- Keeps radiant heat from an exhaust manifold off a vacuum actuator with a rubber diaphragm.
- Datum: centre of the actuator's flat front face; the rod leaves forwards.
- Two M5 studs stand on that face, 24 mm either side of the centre. A 2.5 mm bracket plate is clamped over them with nuts.
- In the middle are a 6 mm rod and its 9 mm guide, flush with the face.
- The actuator's crimped rim is 100 mm across and lies 21 to 25 mm behind the face. The rubber rolls up to 47 mm behind it.
- The heat comes from a sector of about 140°, centred 200° anticlockwise from one stud, the zero for angles, as seen from the front.
- Engine vibration, road water.
- One per assembly, 40,000 a year.

The shield goes between actuator and bracket, on the studs that are there already, so it needs no fasteners of its own. It is drawn from 0.8 mm stainless 304, which reflects heat and needs no coating.

A flat ring, 62 mm across, takes both studs in 5.5 mm holes and leaves 10 mm free for the rod and guide. From it a curved skirt covers 150°, from 125° to 275°, the hot side only. The far side stays open to cooling air.

The skirt slopes out to a 53 mm radius and then runs back to 46 mm behind the face, which covers almost all of the rubber's travel. It passes the crimped rim with about 3.5 mm of air, so heat doesn't cross by contact there. The bends have 6 and 8 mm radii, which suits drawing and stiffens the thin sheet.

The part in CadQuery (millimetres):

```python
"""Actuator shield."""

import math
import cadquery as cq

Z = cq.Vector(0, 0, 1)

STUD_R = 24
STUDS = [(-STUD_R, 0), (STUD_R, 0)]
SHIELD_T = 0.8


def pressed(line, t):
    """The section of a drawn sheet whose one face follows the line (r, z, radius); the other lies t to its left."""
    points = [cq.Vector(p[0], p[1], 0) for p in line]
    runs = [(b - a).normalized() for a, b in zip(points, points[1:])]
    sides = [Z.cross(run) * t for run in runs]

    # where each bend begins and ends, on both faces
    near, far = [], []
    for i in range(1, len(line) - 1):
        setback = line[i][2] * math.tan(runs[i - 1].getAngle(runs[i]) / 2)
        begin = points[i] - runs[i - 1] * setback
        end = points[i] + runs[i] * setback
        near.append((begin, end))
        far.append((begin + sides[i - 1], end + sides[i]))

    section = cq.Workplane("XZ").moveTo(points[0].x, points[0].y)
    for begin, end in near:
        section = section.lineTo(begin.x, begin.y).tangentArcPoint((end.x, end.y), relative=False)
    section = section.lineTo(points[-1].x, points[-1].y)
    corner = points[-1] + sides[-1]
    section = section.lineTo(corner.x, corner.y)
    for begin, end in reversed(far):
        section = section.lineTo(end.x, end.y).tangentArcPoint((begin.x, begin.y), relative=False)
    corner = points[0] + sides[0]
    return section.lineTo(corner.x, corner.y).close()


def drawn(line, t, arc=360):
    return pressed(line, t).revolve(arc, (0, 0, 0), (0, 1, 0))


CAN_SHIELD_LINE, CAN_SHIELD_ARC = [(5, 0), (41, 0, 6), (53, -18, 8), (56, -46)], (125, 150)

skirt = drawn(CAN_SHIELD_LINE, SHIELD_T, arc=CAN_SHIELD_ARC[1]).rotate((0, 0, 0), (0, 0, 1), CAN_SHIELD_ARC[0])

shield = (
    cq.Workplane("XY")
    .circle(31)
    .circle(5)
    .extrude(SHIELD_T)
    .union(skirt)
    .pushPoints(STUDS)
    .circle(2.75)
    .cutThruAll()
)

result = shield
```
